When the oil pressure goes, a laden shake table sinks and has to land on four supports in its pit.

- Below: a 400 mm square floor plate, 25.4 mm thick, anchored to the pit floor.
- Above: a pad 195 mm square and 25.4 mm thick. Its top must lie 1,800 mm above the pit floor.
- Plate and pad are both welded to the post.
- Load: two of the four may carry the whole 510 kN, so 255 kN each. The table can still drift as it lands, and drags the pad sideways with up to 50 kN.
- The pit is dry. Four are needed, once.

The sideways drag decides the section, not the weight. At the foot, 50 kN × 1.775 m gives 89 kN m.

A 203.2 mm square S355 box with a 12.7 mm wall sees about 164 MPa from that, plus 28 MPa from 255 kN over some 9,260 mm². A 152 mm box with a 6.35 mm wall would reach about 535 MPa in bending and yield. As a free-standing column the chosen box buckles only near 9 MN.

The post is sawn square to 1,749.2 mm, which is 1,800 less the two plates. The pad stands 4 mm inside its skin all round and leaves room for the weld. An 8 mm hole halfway up lets out the air that welding heats. Paint follows.

CAD program (OpenSCAD, mm):

```openscad
// Parking post: z = 0 is its lower end, on the floor plate and 25.4 mm above the pit floor.

$fn = 96;
eps = 0.01;

T25 = 25.4;
VENT = 8;  // lets the air out of a tube that is welded shut
DECK = 2600;  // depth of the pit
TABLE_DEPTH = 600;
POST_W = 203.2;
POST_WALL = 12.7;
POST_R = 25.4;
POST_GAP = 200;
POST_L = DECK - TABLE_DEPTH - POST_GAP - 2 * T25;

module rounded_square(w, r) {
    offset(r = r)
        square(w - 2 * r, center = true);
}

module box_tube(w, wall, r, length) {
    linear_extrude(height = length)
        difference() {
            rounded_square(w, r);
            rounded_square(w - 2 * wall, r - wall);
        }
}

// One small hole in the middle of a tube's +x wall.
module vent(w, wall, length) {
    depth = wall + 2;
    translate([w / 2 - depth, 0, length / 2])
        rotate([0, 90, 0])
            cylinder(d = VENT, h = depth + eps);
}

difference() {
    box_tube(POST_W, POST_WALL, POST_R, POST_L);
    vent(POST_W, POST_WALL, POST_L);
}
```
